This shaft carries the rotor of a hand-pulled toy gyroscope. Two plastic hubs are pressed on, one from each end, and it runs in two ball bearings.

Positions are along the axis from the rotor's middle, and alike on both sides:
- Hub bores: 4.12 mm from 1.2 to 4.9 mm, then 3.84 mm from 5.2 out to 8.6 mm.
- Where the hubs meet, they leave a pocket 5.8 mm across and 1.7 mm long.
- Bearings: 3 mm bore, inner ring 4.3 mm outside, from 9 to 12 mm. The housing ends at 12.5 mm.

It must
- stop each hub at the same place, without a gauge;
- give the rotor 0.2 to 0.4 mm of end float, touching inner rings only;
- slide into the bearings by hand;
- run true at 5,900 rpm;
- take 77 N sideways, 7 mm from the middle.

50,000 a year are needed.

The hubs need a stop, so the shaft has a collar in its middle, 5.6 mm across and 1.6 mm wide, which fits the pocket. On each side of it a 4.2 mm seat grips the hub's bore by 0.08 mm. Beyond the seat the shaft drops to 3.8 mm and passes the rest of the hub freely.

Shoulders at 8.85 mm face bearings at 9 mm, which gives 0.3 mm of float in all. At 3.8 mm across they touch only the inner rings. The journals are 2.99 mm, a sliding fit, and the ends stop at 11.8 mm, inside the housing.

The nearer bearing takes 77 × 17.5/21 = 64 N. Where the 3.8 mm part begins, 4.9 mm out, that bends the shaft by 64 × 5.6 = 358 N mm, or 67 MPa, so plain C10C is ample.

Turning would cut the collar from thick bar. I head it from wire instead: the ends are extruded and the collar is upset. One plunge then grinds journals, shoulders and seats together, so that they run true.

The model, in FreeCAD:

```python
"""Rotor shaft. Its shoulders set the end float; its journals are a sliding fit in bearings 683."""

import FreeCAD as App
import Part
from FreeCAD import Vector

LEAD = 0.3  # lead-in chamfer
BEARING_AT = 9
BEARING_BORE = 3
SHAFT_L, JOURNAL_PLAY, SHOULDER_D = 23.6, 0.01, 3.8
SEAT_D = 4.2
SEAT_TO = 4.6
STOP_D = 5.6
STOP_T = 1.6
END_FLOAT = 0.3


def shaft_side():
    """Half of the shaft as (radius, z) points: collar, hub seat, shoulder and journal."""
    seat, step, journal, shoulder = SEAT_D / 2, SHOULDER_D / 2, (BEARING_BORE - JOURNAL_PLAY) / 2, BEARING_AT - END_FLOAT / 2
    return [(STOP_D / 2, STOP_T / 2), (seat, STOP_T / 2), (seat, SEAT_TO - LEAD), (step, SEAT_TO + LEAD), (step, shoulder), (journal, shoulder), (journal, SHAFT_L / 2 - LEAD), (journal - LEAD, SHAFT_L / 2), (0, SHAFT_L / 2)]


side = [(r, -z) for r, z in shaft_side()[::-1]] + shaft_side()
points = [Vector(r, 0, z) for r, z in side]
profile = Part.Face(Part.makePolygon(points + points[:1]))
shaft = profile.revolve(Vector(0, 0, 0), Vector(0, 0, 1), 360)

result = shaft
Part.show(result)
```
